Please design the end wall of a drop-in grill's firebox, 610 mm wide. Heights are from the recess floor, depths inward from the wall's outer face.

The firebox floor meets it at 67 to 69 mm. Loose firebricks, 32 mm thick, stand against its inside with their tops at 298 mm, and mustn't fall inward. The side walls have inward rims at 320 mm, 45 mm wide with 30 mm lips, which meet this wall's top at the corners.

A portal foot, 205 mm wide, stands on top. Two M8 bolts hold it, 130 mm apart and 15 mm deep. It presses with up to 550 N at 22 mm depth, and may rock along the wall with 49 Nm. A vertical guide, 40 mm wide, passes at 37 to 57 mm depth; the slider round it is 49 mm wide and comes as near as 40 mm.

The hollow under the floor needs air. The recess leaves 45 mm outside the wall. Fire inside, rain outside; 600 a year.

One sheet can be wall, rim and base, so I laser-cut it from 2 mm stainless 304, fold it on the brake, TIG-weld it into the box and passivate it.

The rim is 45 mm wide, to match the side walls. Its lip hangs 30 mm, down to 290 mm, so the bricks stand 8 mm up behind it. The foot's load gives 550 N x 22 mm = 12 Nm on 205 mm of sheet, about 90 MPa. Rocking loads the foot's ends harder, which a test must prove.

A notch 60 mm wide and 12 mm deep lets the guide through. It leaves 4 mm behind the guide and 5.5 mm at each side of the slider, and the lip beyond it still holds the middle brick. The bolts get 9 mm holes.

A 40 mm flange turns outward at the base and stays within the recess. Two 8 mm vents, 27 mm up, air the hollow. The rim's corners are mitred, with a gap of about 0.3 mm to the side walls' rims, and relieved at the bends, so that the folds don't tear or collide.

The part in CadQuery (millimetres):

```python
"""End wall."""

import cadquery as cq

SHEET = 2
M8_CLEAR = 9
CORNER_R = 3
BOX_W, BOX_L, BOX_H = 610, 990, 320
RIM, LIP, FLANGE, CORNER_GAP = 45, 30, 40, 0.2
RIM_NOTCH_W, RIM_NOTCH_DEPTH = 60, 12  # passes the guide and its slider
VENT_D, VENT_X, VENT_Z = 8, 278, 27
FOOT_BOLT_X = 65
FOOT_BOLT_Y = 480

MID = SHEET / 2
BEND_R = SHEET  # inside radius

# Section of the folded sheet, with the wall's outer face on x = 0
section = [
    (FLANGE, 0),
    (-SHEET, 0),
    (-SHEET, BOX_H - SHEET),
    (SHEET - RIM, BOX_H - SHEET),
    (SHEET - RIM, BOX_H - LIP),
    (-RIM, BOX_H - LIP),
    (-RIM, BOX_H),
    (0, BOX_H),
    (0, SHEET),
    (FLANGE, SHEET),
]
inside_bends = [(0, SHEET), (-SHEET, BOX_H - SHEET), (SHEET - RIM, BOX_H - SHEET)]
outside_bends = [(-SHEET, 0), (0, BOX_H), (-RIM, BOX_H)]

body = cq.Workplane("XZ").polyline(section).close().extrude(BOX_W / 2, both=True)
for bends, radius in ((inside_bends, BEND_R), (outside_bends, BEND_R + SHEET)):
    for x, z in bends:
        body = body.edges(cq.selectors.NearestToPointSelector((x, 0, z))).fillet(radius)
body = body.edges("|Z and >X").fillet(CORNER_R)

# The rim is mitred for the box side, and relieved at both bends
zone, corner = 2 * SHEET, BOX_W / 2 - CORNER_GAP
knee = RIM - zone - 1.5 * SHEET
mitre = (
    cq.Workplane("XY", origin=(0, 0, BOX_H - LIP))
    .polyline([
        (-zone, corner - zone),
        (-zone, BOX_W / 2),
        (-RIM, BOX_W / 2),
        (-RIM, corner - RIM),
        (-knee - MID, corner - RIM),
        (-knee, corner - knee),
    ])
    .close()
    .extrude(LIP)
)
relief = (
    cq.Workplane("XY", origin=(0, 0, BOX_H - zone - SHEET))
    .rarray(1, 2 * corner, 1, 2)
    .box(2 * zone, 2 * zone, zone + SHEET, centered=(True, True, False))
)
body = body.cut(mitre).cut(mitre.mirror("XZ")).cut(relief)

# Vents air the hollow under the floor; the portal's foot is bolted through the rim
vents = (
    cq.Workplane("YZ")
    .pushPoints([(VENT_X, VENT_Z), (-VENT_X, VENT_Z)])
    .circle(VENT_D / 2)
    .extrude(-SHEET)
)
foot_bolts = (
    cq.Workplane("XY", origin=(FOOT_BOLT_Y - BOX_L / 2, 0, BOX_H))
    .rarray(1, 2 * FOOT_BOLT_X, 1, 2)
    .circle(M8_CLEAR / 2)
    .extrude(-SHEET)
)
rim_notch = cq.Workplane("XY", origin=(-RIM, 0, BOX_H - LIP)).box(
    2 * RIM_NOTCH_DEPTH, RIM_NOTCH_W, LIP, centered=(True, True, False)
)

result = body.cut(vents).cut(foot_bolts).cut(rim_notch)
```
